- Holds an upright thruster beside an underwater vehicle's side plate. One shape should serve all four corners.
- Thruster: a smooth round pod, 60 across, its axis 74 out from the plate's face. Above the arm its duct is 118 across; below the arm a cable socket stands 7.5 out of its side. At the front corners a lamp holder, screwed to the plate, sits 15 below the arm. The thruster must come out, and turn for its cable, with hand tools.
- Plate: plastic, 15 thick. Its widest solid strip at this height lies 62 to 103 along the plate from the pod's axis. Two 4.5 holes there, at 68.5 and 87.5, take M4 × 25 screws from inside.
- Load: 60 N along the pod's axis, up or down, and 0.6 N m of torque. The thruster's duct is steadied separately, 87 above, so the arm need not resist tipping.
- Salt water, knocks from netting.
- 80 a year.

The pod must turn, so I grip it in a split ring: bore 60.1 mm, wall 5 mm, a 3.5 mm slit and one M4 pinch screw. Duct and socket are too wide for the bore, so the thruster comes out downward together with its arm, once the two root screws are undone; at the front the lamp holder comes off first. Even 200 N in the pinch screw gives about 2π × 200 × 0.15 = 190 N of grip against 60 N of thrust.

The screw's thread is only 5 mm deep in its lug, which calls for metal rather than plastic. The arm is milled from 15 mm 6061 plate, slit, and hard anodised against the salt.

From the ring the arm sweeps sideways to reach the solid strip, where its root is 30 mm wide and has two M4 threads, 12 mm deep. The thrust bends the root with 60 × 74 = 4.4 N m if nothing helps, about 6 MPa beside the 10 mm hole there. As the root sits 78 mm to the side, the thrust also twists it with 60 × 78 = 4.7 N m. Shared by the two strips of 10 × 15 mm beside the hole, that is 2340 / (0.231 × 15 × 10²) = 7 MPa of shear, and about 13 MPa with the bending; 6061-T6 yields at about 240. The piece is flat and alike on both faces, so turned over it fits the next corner, and as it is the one diagonally across.

The model, in CadQuery:

```python
"""Thruster arm."""

import math
import cadquery as cq

WIDTH = 500
PLATE = 15
UPRIGHT_X = 324
RING_R, RING_BORE = 35, 60.1
ARM_ROOT_Y = 78
ARM_ROOT_W = 30
ARM_SCREW = 9.5
ARM_HOLE = 10
ARM_X = UPRIGHT_X - WIDTH / 2
SLIT, LUG_T, LUG_END, LUG_SCREW, CLAMP_FILLET = 3.5, 5, 46, 41, 3.5
PITCH = {2: 0.4, 2.5: 0.45, 3: 0.5, 4: 0.7, 5: 0.8, 6: 1, 8: 1.25, 10: 1.5, 12: 1.75}
CORE = {2: 1.6, 2.5: 2.05, 3: 2.5, 4: 3.3, 5: 4.2, 6: 5, 8: 6.8, 10: 8.5, 12: 10.2}
CLEAR = {2: 2.4, 2.5: 2.9, 3: 3.4, 4: 4.5, 5: 5.5}
SIDES = (1, -1)


def tapped(at, size, depth):
    """A blind tapped hole along +x, with the core drilled deeper than the thread."""
    major, r = size / 2, CORE[size] / 2
    end = depth + 3 * PITCH[size]
    return (
        cq.Workplane("XY", origin=at)
        .polyline([(0, 0), (0, major), (depth, major), (depth, r), (end, r), (end + 0.6 * r, 0)])
        .close()
        .revolve(360, (0, 0), (1, 0))
    )


LUG_X = SLIT / 2 + LUG_T

root_out, root_in, tip_out, tip_in = (-ARM_X, ARM_ROOT_Y + ARM_ROOT_W / 2), (-ARM_X, ARM_ROOT_Y - ARM_ROOT_W / 2), (19, 27), (-20, 26)

arm = (
    cq.Workplane("XY")
    .moveTo(*root_in)
    .radiusArc(tip_in, 66)
    .lineTo(*tip_out)
    .radiusArc(root_out, -104)
    .close()
    .extrude(PLATE / 2, both=True)
)
lugs = cq.Workplane("XY").center(0, -LUG_END / 2).rect(2 * LUG_X, LUG_END).extrude(PLATE / 2, both=True)
slit = cq.Workplane("XY").center(0, -LUG_END / 2).rect(SLIT, LUG_END).extrude(PLATE, both=True)
bore = cq.Workplane("XY").circle(RING_BORE / 2).extrude(PLATE, both=True)

part = (
    cq.Workplane("XY")
    .circle(RING_R)
    .extrude(PLATE / 2, both=True)
    .union(arm)
    .union(lugs)
    .edges("|Z")
    .filter(lambda e: abs(math.hypot(e.Center().x, e.Center().y) - RING_R) < 0.01 and abs(e.Center().y) > 1)
    .fillet(CLAMP_FILLET)
    .cut(bore)
    .cut(slit)
)

# pinch screw: clearance in one lug, thread in the other
pinch = cq.Workplane("YZ", origin=(0, -LUG_SCREW, 0))
part = part.cut(pinch.circle(CLEAR[4] / 2).extrude(LUG_X + 0.5))
part = part.cut(pinch.circle(4 / 2).extrude(-LUG_X - 0.5))

# arm root
for s in SIDES:
    part = part.cut(tapped((-ARM_X, ARM_ROOT_Y + s * ARM_SCREW, 0), 4, 12))
part = part.cut(
    cq.Workplane("XY").center(12 - ARM_X, ARM_ROOT_Y).circle(ARM_HOLE / 2).extrude(PLATE, both=True)
)

result = part
```
